Please draw the plate that closes the top of a delivery robot's frame and holds its plastic cap. Take the body's axis as datum, x across, y away from the door, in mm.

Four 20 mm square profiles with M6 threads in their ends come up from below at (±165, ±55). The cap stands on top on four bosses with M4 inserts, at (±174, −22) and (±160, 82), and is screwed from below. It weighs about 1.1 kg with its screen and buttons, and people slap the stop button on it. A cable bundle passes at (−166, 18) through a rubber grommet that wants a 30 mm hole and has a 6 mm groove.

The cap's inside has a radius of 197. The goods bin ends 1 mm below the profiles' ends, so nothing may hang down over it. A cable needs the space in front of y = −75. We build 3,000 a year, indoors.

With the bin 1 mm below, the underside has to be flat, so this is a plain plate without flanges. It is laser cut from 6 mm aluminium, the thickness that the grommet's groove takes, and anodised.

The plate ties the heads of the four profiles together, which would otherwise sway singly when somebody hits the stop button. The outline is a circle of 190 mm radius, 7 mm clear of the cap, cut off at y = −70 and y = 118. The front cut lies 5 mm ahead of the front profiles and leaves the cable its space. The corners are rounded to 6 mm.

The tightest edges are at the cable hole, with 8 mm of metal outside it, and at the rear cap screws, whose centres lie 10 mm from the rim. Holes are 6.6 mm for M6 and 4.5 mm for M4; that play lets the cap be centred before its screws are tightened.

CAD program (CadQuery, mm):

```python
"""Top plate."""

import math

import cadquery as cq

CLEAR = {3: 3.4, 4: 4.5, 5: 5.5, 6: 6.6}
PLATE_T = 6
ROOF_R = 190
ROOF_Y = (-70, 118)
SIDES = (-1, 1)
UPPER_X = 165
UPPER_Y = 55
UPPER_UPRIGHTS = [(s * UPPER_X, t * UPPER_Y) for t in SIDES for s in SIDES]
CAP_BOSSES = [(s * x, y) for x, y in ((174, -22), (160, 82)) for s in SIDES]
GROMMET_HOLE = 30
RISING_AT = (-166, 18)

# half widths of the roof at its two straight edges
low_x, high_x = (math.sqrt(ROOF_R**2 - y**2) for y in ROOF_Y)

plate = (
    cq.Workplane("XY")
    .moveTo(-low_x, ROOF_Y[0])
    .lineTo(low_x, ROOF_Y[0])
    .threePointArc((ROOF_R, 0), (high_x, ROOF_Y[1]))
    .lineTo(-high_x, ROOF_Y[1])
    .threePointArc((-ROOF_R, 0), (-low_x, ROOF_Y[0]))
    .close()
    .extrude(PLATE_T)
    .edges("|Z")
    .fillet(6)
)

for d, points in (
    (CLEAR[6], UPPER_UPRIGHTS),
    (CLEAR[4], CAP_BOSSES),
    (GROMMET_HOLE, [RISING_AT]),
):
    plate = plate.faces(">Z").workplane(origin=(0, 0, 0)).pushPoints(points).hole(d)

result = plate
```
